Round a robot's body, on a flat metal ring that ends 7 mm inside the body's outline of about 642 x 504 mm, runs a strip through which eight cameras look out while staying hidden and dry. Measured up from the ring and in from the body's outline, the lenses are 8 mm across with their axes 4.2 up and their fronts 5 in, two 24 x 7 mm side lights stand on the ring at mid-length, the opening latch swings out to 16 in at the front's middle, and a cover's foot hangs at 11 up, with a 5 mm wide seal standing on the strip's inner edge. Behind the middle, the 3 mm body wall rises 5 mm above the ring, at the outline; expect rain, sun and 50 a year.

The cameras need a clear, tough window, and smoked polycarbonate hides what is behind it. A ring routed in one piece from 10 mm sheet has no joints to leak and needs no mould. It ends 1 mm under the cover's foot.

The section is 16 mm wide, from 0.5 to 16.5 mm inside the outline, which leaves a seat for the seal and a broad face to bond to the ring. Pockets 8.4 mm high, cut from below, take the lenses. Each leaves a window 4 mm thick, 0.5 mm before the lens, and a roof of 1.6 mm. The windows get a finishing pass, then the whole band is vapour-polished. The sun yellows and clouds bare polycarbonate, and a sheet's UV layer lies on its faces, not on the routed edge that the cameras look through. So after polishing, the band's outside gets a clear UV-blocking hard coat made for polycarbonate; the face that is bonded to the ring is masked.

One more such pocket clears the latch. The side lights get pockets 7.2 mm high. These run right through the strip, and the 0.2 mm left over and beside each light would let rain in, so the lights are bedded all round in neutral-cure silicone. It is of the alkoxy kind, as the oxime kind can craze polycarbonate. At the rear a rebate 5.2 mm high and 3.5 deep makes room for the body wall.

The part in OpenSCAD (millimetres):

```openscad
// Band.

$fn = 96;

PLAN_A = 321;
PLAN_B = 252;
SIDE_R = 1800;
END_R = 900;
CORNER_R = 160;
GLUE_LINE = 0.18;
TUB_TOP_FRONT = 501;
TUB_TOP_REAR = 506;
TUB_STEP_X = [12, 20];
BAND_TOP = 511;
BAND_INSET = [0.5, 16.5];
BAND_REBATE = 4;
BAND_POCKET = 7.2;
PILOT_SIZE = [24, 7];  // the green side light
CAMERA_X = 38;
CAMERA_Y = 44;
CAMERA_BEARINGS = [26, 76];
LENS_Z = 4.2;
LENS_INSET = 5;
LENS_GAP = 0.5;
LENS_POCKET = [18, 16, 2.5];
SIDES = [-1, 1];
eps = 0.01;

side_centre = [0, PLAN_B - SIDE_R];
end_centre = [PLAN_A - END_R, 0];

// The centre of the corner arc that touches both the side arc and the end arc.
function corner_centre() =
    let (
        r1 = SIDE_R - CORNER_R,
        r2 = END_R - CORNER_R,
        d = norm(end_centre - side_centre),
        way = (end_centre - side_centre) / d,
        along = (r1^2 - r2^2 + d^2) / (2 * d)
    )
    side_centre + way * along + [way.y, -way.x] * sqrt(r1^2 - along^2);

// An arc's points, without its last one.
function arc(centre, r, from, to) =
    [for (i = [0 : $fn - 1])
        let (angle = from + (to - from) * i / $fn)
        centre + r * [cos(angle), sin(angle)]];

// The body's outline from above.
module plan(inset = 0) {
    c = corner_centre();
    r = CORNER_R - inset;
    u = atan2(c.y - end_centre.y, c.x - end_centre.x);
    v = atan2(c.y - side_centre.y, c.x - side_centre.x);
    half = concat(
        arc(end_centre, END_R - inset, -u, u),
        arc(c, r, u, v),
        arc(side_centre, SIDE_R - inset, v, 180 - v),
        arc([-c.x, c.y], r, 180 - v, 180 - u)
    );
    polygon([for (k = [1, -1], p = half) k * p]);
}

module rounded_rectangle(size, r) {
    offset(r = r) square([size.x - 2 * r, size.y - 2 * r], center = true);
}

// Each camera's bearing from straight ahead, with the centre and radius of its arc of the outline.
CAMERA_ARCS = [
    [asin(CAMERA_Y / END_R), end_centre, END_R],
    for (bearing = CAMERA_BEARINGS) [bearing, corner_centre(), CORNER_R],
    [acos(CAMERA_X / SIDE_R), side_centre, SIDE_R]
];

// On the metal ring, with x looking out.
module camera_frame(side, bearing, centre, r) {
    translate([-centre.x, side * centre.y])
        rotate(180 - side * bearing)
            translate([r, 0])
                children();
}

// Rooms for the side lights, open below; the lights are bedded in silicone.
module band_pockets() {
    for (k = SIDES)
        translate([0, k * (PLAN_B - (BAND_INSET[0] + BAND_INSET[1]) / 2)])
            rounded_rectangle([PILOT_SIZE[0] + 0.4, BAND_INSET[1] + 8], 2.5);
}

// The room for the body wall's higher rear edge.
module band_rebate() {
    offset(r = 3.2) offset(delta = -3.2)
        intersection() {
            difference() {
                plan(-6);
                plan(BAND_REBATE);
            }
            translate([TUB_STEP_X[0] - 2, -2 * PLAN_B])
                square([2 * PLAN_A, 4 * PLAN_B]);
        }
}

module lens_pocket() {
    translate([LENS_GAP - LENS_INSET - LENS_POCKET[0] / 2, 0])
        rounded_rectangle([LENS_POCKET[0], LENS_POCKET[1]], LENS_POCKET[2]);
}

// Open below and behind, each leaves a window of the band before its lens; the open latch takes one more.
module lens_pockets() {
    for (a = CAMERA_ARCS, k = SIDES)
        camera_frame(k, a[0], a[1], a[2]) lens_pocket();
    translate([-PLAN_A, 0]) rotate(180) lens_pocket();
}

// Cuts upwards from the band's underside.
module cut(depth) {
    translate([0, 0, -eps]) linear_extrude(depth + eps) children();
}

module band() {
    difference() {
        linear_extrude(BAND_TOP - TUB_TOP_FRONT)
            difference() {
                plan(BAND_INSET[0]);
                plan(BAND_INSET[1]);
            }
        cut(TUB_TOP_REAR - TUB_TOP_FRONT + GLUE_LINE) band_rebate();
        cut(BAND_POCKET) band_pockets();
        cut(2 * LENS_Z) lens_pockets();
    }
}

band();  // once polished, its outside gets a UV-blocking hard coat
```
